A hose bundle ends above a robot's welding head. Its end sleeve has to be held to a round mast, and we want the clamp made of two identical halves: 400 halves a year.

The mast is 24 mm in diameter, aluminium, painted. The sleeve's seat is 72 mm in diameter and 48.4 mm long, between two shoulders. Both axes are parallel and 132 mm apart. The halves meet in the plane through both axes.

As the arm moves, the hose pulls with up to 150 N, in any direction. The clamp must neither slide nor turn on the mast, yet a fitter must be able to shift it along the mast when setting up. The mast has no holes or flats. Spatter and dust are present. Low weight counts, as the wrist carries it all.

Each half is milled from 6061 plate, 48 mm wide so that it sits between the sleeve's shoulders.

The halves stay 1 mm apart when shut, so the screws squeeze mast and sleeve and not each other. For identical halves, each has four clearance holes 12 mm to one side of the middle and four M5 threads 12 mm to the other. Turned round, one half's holes meet the other's threads. Eight screws go in, four from each side, with 10 mm of thread each.

The worst pull twists the clamp by 150 × 0.132 = 20 N m. Four screws lie close to the mast, 22 mm either side of its axis. At a modest 4 kN each and friction of 0.15 they hold 2 × 0.15 × 16,000 × 0.012 = 58 N m. Loosened, the clamp slides.

To save weight, the metal is 5 mm thick over the mast, 7 mm over the sleeve, and drops to a flat web between them.

CAD program (CadQuery, mm):

```python
"""Conduit clamp. One of two like halves. Its parting is Y = 0, and in it lie the mast's axis at Z = 94 and the sleeve's at Z = 226, both along X; a pair is drawn shut on the mast and the sleeve by screws from both sides."""

import cadquery as cq

MAST_AT = (-47, 94)
MAST = 24
CLAMP_Z = 226
CLAMP_SCREWS = (MAST_AT[1] - 22, MAST_AT[1] + 22, 166, 278)
CLEAR = {3: 3.4, 4: 4.5, 5: 5.5, 6: 6.6, 8: 9, 10: 11, 12: 13.5, 16: 17.5}
SINK = {3: 6.5, 4: 8, 5: 10, 6: 11, 8: 15, 10: 18, 12: 20, 16: 26}


z0, z1 = CLAMP_SCREWS[0] - 8, CLAMP_SCREWS[-1] + 9

# corners (y, z, radius)
corners = [
    (0.5, z0, 0),
    (17, z0, 2),
    (17, CLAMP_SCREWS[1] + 10, 2),
    (14, CLAMP_SCREWS[1] + 20, 11),
    (14, CLAMP_Z - 46, 11),
    (43, CLAMP_Z - 22, 26),
    (43, CLAMP_Z + 22, 26),
    (14, CLAMP_Z + 41, 11),
    (14, z1, 2),
    (0.5, z1, 0),
]
half = cq.Workplane("YZ").polyline([(y, z) for y, z, _ in corners]).close().extrude(24, both=True)
for y, z, radius in corners:
    if radius:
        half = half.edges(cq.selectors.NearestToPointSelector((0, y, z))).fillet(radius)

# Bores for the mast and the sleeve
half = half.cut(cq.Workplane("YZ").moveTo(0, MAST_AT[1]).circle(MAST / 2).extrude(24, both=True))
half = half.cut(cq.Workplane("YZ").moveTo(0, CLAMP_Z).circle(72 / 2).extrude(24, both=True))

# Counterbored screw holes; the workplane is at the seats of the heads
seats = cq.Workplane("XZ", origin=(0, 9.5, 0)).pushPoints([(12, z) for z in CLAMP_SCREWS])
half = half.cut(seats.circle(CLEAR[5] / 2).extrude(9))
half = half.cut(seats.circle(SINK[5] / 2).extrude(-10))

# Holes for the screws from the other half
half = half.cut(
    cq.Workplane("XZ").pushPoints([(-12, z) for z in CLAMP_SCREWS]).circle(5 / 2).extrude(-18)
)

result = half
```
